Closes the underside of a micro servo and carries away its electronics' heat. Datum: z from this part's outer face, x from the middle.

- Outline 23 x 12 mm; joint with the case at z 8, where a lip 10.54 mm wide enters by 0.6 between x -8.6 and 0.
- Motor, 10 mm across, at x 5.725, reaching down to z 2.8.
- Circuit board, 21.2 x 10 mm with round ends, underside at z 1.9; components hang 1 mm below it, solder pins to z 1.3.
- Insulating film, 0.1 mm, under the components.
- Thermal pad, 4.4 x 5 mm and 1.5 thick, at x 5.7; it must be squeezed.
- Cable grommet at the -x end: neck 4.4 x 2.4 mm, groove 0.6 long, inner flange 5.2 x 3.4 x 0.8. A tug on the cable must end here.
- Four M1.6 screws at x ±10.2, y ±4.7, heads 2.4 x 0.5, not to stand proud.
- 1,500 a year, without costly tooling.

Heat has to leave through this part and tooling must stay cheap, so it is milled from aluminium 6061-T6.

The room is 21.8 x 10.6 mm with round ends, which leaves walls of 0.7 mm at the sides and 0.6 mm at the ends and still clears the motor by 0.17 mm. The floor is 0.6 mm thick. That leaves 1.3 mm under the board, so the 1.5 mm pad is squeezed by 0.2.

A ledge at z 1.8 runs round the floor, 0.1 mm below the board's rim. If the board is pressed down it lands there, before its components touch the film.

At the cable's end the room is squared off to 6.4 mm for the grommet's flange, which bears on the wall when the cable is pulled. The notch is 4.4 mm wide and 2.2 deep, so the closed case squeezes the 2.4 mm neck.

Corner reliefs 0.6 mm deep take the 0.5 mm screw heads. The holes are 1.7 mm.

CAD program (FreeCAD, mm):

```python
"""Bottom cover."""

import math

import FreeCAD as App
import Part
from FreeCAD import Vector

CASE_L = 23
CASE_T = 12
CASE_R = 0.7
LOWER_SEAM = 8
SCREW_INSET, RELIEF_DEPTH = 1.3, 0.6
CASE_SCREW_HOLE = 1.7
CORNERS = [(i * (CASE_L / 2 - SCREW_INSET), j * (CASE_T / 2 - SCREW_INSET)) for i, j in ((1, 1), (-1, 1), (-1, -1), (1, -1))]
ROOM_L = 21.8
ROOM_W = 10.6
FLOOR, LEDGE_Z, LEDGE_W = 0.6, 1.8, 0.7  # the ledge, 0.1 under the board's rim, keeps its parts off the floor
OUTPUT_X = -5.6
NECK_W = 4.4
NECK_H = 2.2
BAY_W, BAY_R = 6.4, 1.1  # flat end of the room, behind the grommet


def rounded_box(length, width, height, radius, x=0, y=0):
    """A box standing on z = 0, centred on (x, y), with rounded upright edges."""
    box = Part.makeBox(length, width, height, Vector(x - length / 2, y - width / 2, 0))
    upright = [e for e in box.Edges if abs(e.CenterOfMass.z - height / 2) < 1e-6]
    return box.makeFillet(radius, upright)


def slot(length, width, z):
    """A face with round ends, length overall."""
    r = width / 2
    c = length / 2 - r
    return Part.Face(Part.Wire([
        Part.LineSegment(Vector(-c, r, z), Vector(c, r, z)).toShape(),
        Part.Arc(Vector(c, r, z), Vector(c + r, 0, z), Vector(c, -r, z)).toShape(),
        Part.LineSegment(Vector(c, -r, z), Vector(-c, -r, z)).toShape(),
        Part.Arc(Vector(-c, -r, z), Vector(-c - r, 0, z), Vector(-c, r, z)).toShape(),
    ]))


def bottom_room_outline(z):
    r = ROOM_W / 2
    c = ROOM_L / 2 - r
    bay_x, bay_y = -ROOM_L / 2 + BAY_R, BAY_W / 2 - BAY_R  # centre of the bay's corner

    # the room's round end runs into the bay's corner at this angle
    dx, dy = bay_x - OUTPUT_X, bay_y
    d = math.hypot(dx, dy)
    meet = math.atan2(dy, dx) - math.acos((r**2 + d**2 - BAY_R**2) / (2 * r * d))
    middle = (meet + math.pi / 2) / 2

    def on_end(angle, side):
        return Vector(OUTPUT_X + r * math.cos(angle), side * r * math.sin(angle), z)

    def on_bay(side):
        k = BAY_R * math.sqrt(0.5)
        return Vector(bay_x - k, side * (bay_y + k), z)

    return Part.Face(Part.Wire([
        Part.Arc(on_end(meet, 1), on_end(middle, 1), Vector(OUTPUT_X, r, z)).toShape(),
        Part.LineSegment(Vector(OUTPUT_X, r, z), Vector(c, r, z)).toShape(),
        Part.Arc(Vector(c, r, z), Vector(c + r, 0, z), Vector(c, -r, z)).toShape(),
        Part.LineSegment(Vector(c, -r, z), Vector(OUTPUT_X, -r, z)).toShape(),
        Part.Arc(Vector(OUTPUT_X, -r, z), on_end(middle, -1), on_end(meet, -1)).toShape(),
        Part.Arc(on_end(meet, -1), on_bay(-1), Vector(-ROOM_L / 2, -bay_y, z)).toShape(),
        Part.LineSegment(Vector(-ROOM_L / 2, -bay_y, z), Vector(-ROOM_L / 2, bay_y, z)).toShape(),
        Part.Arc(Vector(-ROOM_L / 2, bay_y, z), on_bay(1), on_end(meet, 1)).toShape(),
    ]))


cover = rounded_box(CASE_L, CASE_T, LOWER_SEAM, CASE_R)
cover = cover.cut(bottom_room_outline(LEDGE_Z).extrude(Vector(0, 0, LOWER_SEAM - LEDGE_Z)))
cover = cover.cut(slot(ROOM_L - 2 * LEDGE_W, ROOM_W - 2 * LEDGE_W, FLOOR).extrude(Vector(0, 0, LEDGE_Z - FLOOR)))

neck_l = 2 * (CASE_L - ROOM_L)
cover = cover.cut(Part.makeBox(neck_l, NECK_W, NECK_H, Vector(-CASE_L / 2 - neck_l / 2, -NECK_W / 2, LOWER_SEAM - NECK_H)))

for i, j in ((1, 1), (-1, 1), (-1, -1), (1, -1)):
    cover = cover.cut(rounded_box(4 * SCREW_INSET, 4 * SCREW_INSET, RELIEF_DEPTH, SCREW_INSET, i * CASE_L / 2, j * CASE_T / 2))

for x, y in CORNERS:
    cover = cover.cut(Part.makeCylinder(CASE_SCREW_HOLE / 2, LOWER_SEAM + 2, Vector(x, y, -1)))

result = cover.removeSplitter()
Part.show(result)
```
